- Purpose: limits how far a rubber gasket is squeezed at the short end of a bolted tank cover, and keeps it from being pushed outward.
- Lies between two flat 5 mm steel plates and is fixed to the lower one.
- Two M8 cover bolts pass through it, 110 mm apart. Datum: the line through them.
- The plates' edge is 15 mm outside that line.
- The nitrile gasket runs 11 mm inside the line; it is 12 mm wide and 6 mm thick when free, and should be squeezed by a quarter.
- Neighbouring stops begin 66 mm beyond each bolt.
- Pressure behind the gasket reaches 0.3 bar. Outdoors.
- Two per tank, 600 a year.

A quarter off 6 mm leaves 4.5 mm, so that is the bar's thickness. The bolts then clamp steel on steel, and a heavy hand can't crush the rubber.

Rubber keeps its volume. The 12 x 6 mm strip becomes 16 mm wide at 4.5 mm, a bulge of 2 mm on each side. I put the bar's inner edge 9 mm inside the bolt line, where the bulged gasket just meets it and is held against the pressure. The outer edge is flush with the plates, which makes the bar 24 mm wide.

It runs 20 mm past each bolt, 150 mm in all, well short of the next stops. Holes are 9 mm. Laser-cut S355 is tumbled, so no burr holds the plates apart, then tacked down and painted with the tank.

The part in CadQuery (millimetres):

```python
"""End stop."""

import cadquery as cq

CLEAR = {4: 4.5, 6: 6.6, 8: 9, 10: 11, 12: 13.5}
STOP_T = 4.5
BOLT_Y = 165
BOLTS_ACROSS = 4
PITCH_ACROSS = 2 * BOLT_Y / (BOLTS_ACROSS - 1)
STOP_W = 24
STOP_IN = 9
STOP_END = 20

bolts = 2
pitch = PITCH_ACROSS

result = (
    cq.Workplane("XY")
    .center(0, STOP_W / 2 - STOP_IN)
    .rect((bolts - 1) * pitch + 2 * STOP_END, STOP_W)
    .extrude(STOP_T)
    .edges("|Z")
    .fillet(1)
    .faces(">Z")
    .workplane(origin=(0, 0, 0))
    .rarray(pitch, 1, bolts, 1)
    .hole(CLEAR[8])
)
```
